Two 6906 bearings (30 x 47 x 9 mm) carry the vertical pan shaft of a camera head, and something has to hold their inner rings apart while one nut clamps them. The shaft is 29.98 mm, the facing sides of the rings are 56 mm apart, and the rings' shoulders are about 35.6 mm across. A fixed sleeve of 42 mm bore surrounds the space and keeps the outer rings at the same distance. Allow 3 kN of clamp load. The space is closed and dry, and 60 are needed a year.

The length is what counts. If the inner distance differs from the outer one, the nut either loads the balls or leaves the shaft loose. So I turn a plain tube from 6061 and face both ends square to the bore, 56 mm long, to match its outer partner.

The bore is 30.1 mm. It slides over the shaft without pressing on it, so the sleeve can settle flat against the rings. The outside is 35 mm, just inside the rings' shoulders, and clears the fixed sleeve by 3.5 mm all round.

After 0.3 mm chamfers, which keep the edges off the rings' corners, each end face has about 190 mm². The clamp load gives 3000 / 190 = 16 MPa there, far below what 6061-T6 bears, so steel would only add weight to the raised head. Inside a closed housing it stays bare.

CAD program (OpenSCAD, mm):

```openscad
// Pan inner sleeve.

$fn = 96;

PAN_BEARING_ZS = [22, 87];
SHAFT_D = 30;

// A round sleeve along z from 0, with a chamfer on each edge.
module sleeve(outside, bore, length, edge = 0.3) {
    ro = outside / 2;
    ri = bore / 2;
    rotate_extrude()
        polygon([
            [ri + edge, 0],
            [ro - edge, 0],
            [ro, edge],
            [ro, length - edge],
            [ro - edge, length],
            [ri + edge, length],
            [ri, length - edge],
            [ri, edge]
        ]);
}

sleeve(35, SHAFT_D + 0.1, PAN_BEARING_ZS[1] - PAN_BEARING_ZS[0] - 9);
```
